Walls and ceilings must be kept off the four rotors of a 32 g toy quadcopter by this piece, which takes 0.26 N at one rotor's centre against a ceiling, and falls from 1.5 m. Motors stand at x, y ±25.5 mm; with z in mm down from the craft's top, the propellers sweep 43 mm circles at z 7.1, their spinners reach up to z 4.1, and the body's crown lies at z 13.7. Four guards meet it at z 10.6 on half-round rims of 28.5 mm radius, 2 mm wide, each with 3.8 mm bosses 27.7 mm from the motor at -90, 0 and 90° to the arm, whose 1.2 x 5 mm screws have their heads at z 12.2; the width limit is 125 mm, and 100,000 are needed a year.

Falls call for a plastic that bends and springs back, so the cage is one injection moulding in polypropylene. The mould parts at the rim's flat face and along the spokes' centre lines, which lets round spokes release without slides.

Six spokes of 1.8 mm cover each rotor. Five run to the rim, and the sixth runs inward to a cross that ties the four domes together, 2.1 mm above the body's crown. The spokes turn down to the rim in 8 mm bends.

The hubs are 2 mm high, which leaves 2.1 mm to the spinners. Rims add 1 mm outside their 28.5 mm radius, so the cage is 110 mm wide. Each screw crosses 1.6 mm of guard and has 3.4 mm left for thread, so the bosses continue as cones above the rim. Gussets fill the corners between bosses and spokes and still leave about 4 mm to the blade tips.

The part in FreeCAD (millimetres):

```python
"""Cage."""

import math

import FreeCAD as App
import Part
from FreeCAD import Vector

MOTOR_PITCH = 51
ARM = MOTOR_PITCH / math.sqrt(2)
ARM_ANGLES = (225, 315, 45, 135)  # front left, front right, rear right, rear left
RIM_Z = 10.6  # the guards lie on the cage here
SCREW_SHORT = 5
SOFT_PILOT_D = 0.85
PILOT_EXTRA = 0.6  # room under a screw's tip
RIM_R, RIM_W, RIM_H = 28.5, 2, 3.5
NECK_W, NECK_H = 1.9, 2.6
NECK_R = MOTOR_PITCH / math.sqrt(2) - RIM_R
BOSS_R, BOSS_D = 27.7, 3.8
BOSS_ANGLES = (-90, 0, 90)
CAGE_BOSS_H, CAGE_BOSS_CONE = 1.9, 2.8
SPOKE_D = 1.8
SPOKE_ANGLES = (-90, -45, 0, 45, 90)
SPOKE_START, SPOKE_KNEE, SPOKE_END, SPOKE_BEND = 1.2, 26.1, 28.4, 8
CROSS_BEND, CROSS_D = 2.2, 3.4
GUSSET_T, GUSSET = 2.2, ((25.7, RIM_Z), (25.4, 3.1), (26.7, 4.7), (27.5, 6.6), (28, RIM_Z))  # fills the corner between a spoke and its boss
HUB_D, HUB_H, WEB_T, WEB_REACH = 3.8, 2, 1.3, 6
RIM_SEAT_Z = 12.2
PLAY = 0.1
ORIGIN, Z_AXIS = Vector(0, 0, 0), Vector(0, 0, 1)


def polar(angle, x=0, y=0, z=0):
    """The placement at a point of a frame turned about Z."""
    rotation = App.Rotation(Z_AXIS, angle)
    return App.Placement(rotation.multVec(Vector(x, y, z)), rotation)


PODS = [polar(angle, ARM) for angle in ARM_ANGLES]


def placed(shape, places):
    """A copy of the shape at each place."""
    return [shape.transformed(place.toMatrix()) for place in places]


def lean(height, angle):
    return height * math.tan(math.radians(angle))


def taper(d0, z0, d1, z1):
    """A drafted round post between two heights."""
    return Part.makeCone(d0 / 2, d1 / 2, z1 - z0, Vector(0, 0, z0))


def turned(*corners):
    """A solid of revolution about Z through (radius, height) corners."""
    points = [Vector(-r, 0, z) for r, z in corners]
    profile = Part.Face(Part.makePolygon([*points, points[0]]))
    return profile.revolve(ORIGIN, Z_AXIS, 360)


def rod(corners, bends, d):
    """A round spoke in the XZ plane, bent at its corners."""
    path = bent_line(corners, bends)
    profile = Part.Wire([Part.makeCircle(d / 2)])
    profile.Placement = App.Placement(corners[0], App.Rotation(Vector(0, 1, 0), -90))
    return path.makePipeShell([profile], True, False)


def bent_line(corners, bends):
    """A polyline with an arc at each inner corner."""
    edges = []
    start = corners[0]
    for before, corner, after, bend in zip(corners, corners[1:], corners[2:], bends):
        back = (before - corner).normalize()
        ahead = (after - corner).normalize()
        half = back.getAngle(ahead) / 2
        reach = bend / math.tan(half)
        arc_start = corner + back * reach
        arc_middle = corner + (back + ahead).normalize() * (bend / math.sin(half) - bend)
        arc_end = corner + ahead * reach
        edges.append(Part.LineSegment(start, arc_start).toShape())
        edges.append(Part.Arc(arc_start, arc_middle, arc_end).toShape())
        start = arc_end
    edges.append(Part.LineSegment(start, corners[-1]).toShape())
    return Part.Wire(edges)


def rim_half():
    """Half the height of one lobe's rim, from boss to boss."""
    center = Vector(RIM_R, 0, RIM_Z)
    ellipse = Part.Ellipse(center - Vector(0, 0, RIM_H / 2), center + Vector(RIM_W / 2, 0, 0), center)
    arc = ellipse.toShape(-math.pi / 2, math.pi / 2)
    chord = Part.makeLine(center + Vector(RIM_W / 2, 0, 0), center - Vector(RIM_W / 2, 0, 0))
    profile = Part.Face(Part.Wire([arc, chord]))
    return profile.revolve(ORIGIN, Z_AXIS, 180).rotated(ORIGIN, Z_AXIS, -90)


def spoke_corners(start=SPOKE_START):
    return [Vector(start, 0, HUB_H / 2), Vector(SPOKE_KNEE, 0, HUB_H / 2), Vector(SPOKE_END, 0, RIM_Z)]


def past(corners, by=1):
    """The same corners with the last leg made longer."""
    before, last = corners[-2:]
    return [*corners[:-1], last + (last - before).normalize() * by]


def hub_web():
    """The web between the roots of the spokes."""
    z = (HUB_H - WEB_T) / 2
    angles = (*SPOKE_ANGLES, 180, 270)
    edges = []
    for angle, following in zip(angles, angles[1:]):
        gap = following - angle
        start = polar(angle, WEB_REACH, 0.5, z).Base
        corner = polar((angle + following) / 2, 0.5 / math.sin(math.radians(gap / 2)), 0, z).Base
        end = polar(following, WEB_REACH, -0.5, z).Base
        edges += bent_line([start, corner, end], [4.5 if gap == 90 else 1.1]).Edges
        edges.append(Part.makeLine(end, polar(following, WEB_REACH, 0.5, z).Base))
    return Part.Face(Part.Wire(edges)).extrude(Vector(0, 0, WEB_T))


def rounded_disc(d, h, z=0):
    disc = Part.makeCylinder(d / 2, h, Vector(0, 0, z))
    return disc.makeFillet(0.4, [e for e in disc.Edges if isinstance(e.Curve, Part.Circle)])


def dome():
    """One lobe of the cage: hub, six spokes, rim and three screw bosses."""
    spoke = rod(past(spoke_corners()), [SPOKE_BEND], SPOKE_D)
    spoke = spoke.cut(Part.makeBox(10, 10, 10, Vector(SPOKE_END - 5, -5, RIM_Z)))
    inner = rod([*spoke_corners(), Vector(ARM - CROSS_D / 2 + 0.6, 0, RIM_Z)], [SPOKE_BEND, CROSS_BEND], SPOKE_D)
    foot_z = RIM_Z - CAGE_BOSS_H
    boss = turned((0, RIM_Z), (BOSS_D / 2, RIM_Z), (BOSS_D / 2 - 0.1, foot_z + 0.4), (BOSS_D / 2 - 0.35, foot_z), (1, foot_z - CAGE_BOSS_CONE), (0, foot_z - CAGE_BOSS_CONE))

    points = [Vector(x, -GUSSET_T, z) for x, z in GUSSET]
    gusset = Part.Face(Part.makePolygon([*points, points[0]])).extrude(Vector(0, 2 * GUSSET_T, 0))
    top, bottom = GUSSET_T / 2, GUSSET_T / 2 - lean(RIM_Z, 1)
    section = Part.makePolygon([
        Vector(0, -top, RIM_Z),
        Vector(0, -bottom, 0),
        Vector(0, bottom, 0),
        Vector(0, top, RIM_Z),
        Vector(0, -top, RIM_Z),
    ])
    gusset = gusset.common(Part.Face(section).extrude(Vector(RIM_R, 0, 0)))

    lobe = rounded_disc(HUB_D, HUB_H).fuse(hub_web())
    lobe = lobe.multiFuse(placed(spoke, [polar(angle) for angle in SPOKE_ANGLES]))
    lobe = lobe.fuse(inner.rotated(ORIGIN, Z_AXIS, 180))
    lobe = lobe.fuse(rim_half()).removeSplitter()
    lobe = lobe.multiFuse(placed(boss, [polar(angle, BOSS_R) for angle in BOSS_ANGLES]))
    lobe = lobe.multiFuse(placed(gusset, [polar(angle) for angle in BOSS_ANGLES]))
    return lobe.removeSplitter()


def soft_pilot(seat, mouth):
    """The drafted pilot hole in PP for a short screw with its head on that seat."""
    floor = seat - SCREW_SHORT - PILOT_EXTRA
    slope = lean(mouth - floor, 0.6)
    return taper(SOFT_PILOT_D - slope, floor, SOFT_PILOT_D + slope, mouth)


def rim_screw_places(z):
    return [pod * polar(angle, BOSS_R, 0, z) for pod in PODS for angle in BOSS_ANGLES]


def make_cage():
    center = Vector(NECK_R, 0, RIM_Z)
    ellipse = Part.Ellipse(center + Vector(0, 0, NECK_H / 2), center + Vector(NECK_W / 2, 0, 0), center)
    neck = Part.Face(Part.Wire([ellipse.toShape()])).revolve(ORIGIN, Z_AXIS, 90)
    neck = neck.rotated(ORIGIN, Z_AXIS, 225)

    # the four inner spokes meet over the canopy
    cross = rounded_disc(CROSS_D, HUB_H, RIM_Z - HUB_H / 2).rotated(ORIGIN, Z_AXIS, 45)

    necks = Part.makeCompound(placed(neck, [polar(angle, 0, MOTOR_PITCH) for angle in (0, 90, 180, 270)]))
    seat = Part.makeCylinder(BOSS_D / 2 + PLAY, NECK_H)
    necks = necks.cut(placed(seat, rim_screw_places(RIM_Z)))  # seats of the guards' bosses

    cage = cross.multiFuse([*placed(dome(), PODS), *necks.Solids]).removeSplitter()
    cage = cage.cut(placed(soft_pilot(RIM_SEAT_Z, RIM_Z), rim_screw_places(0)))
    return cage.removeSplitter()


result = make_cage()
Part.show(result)
```
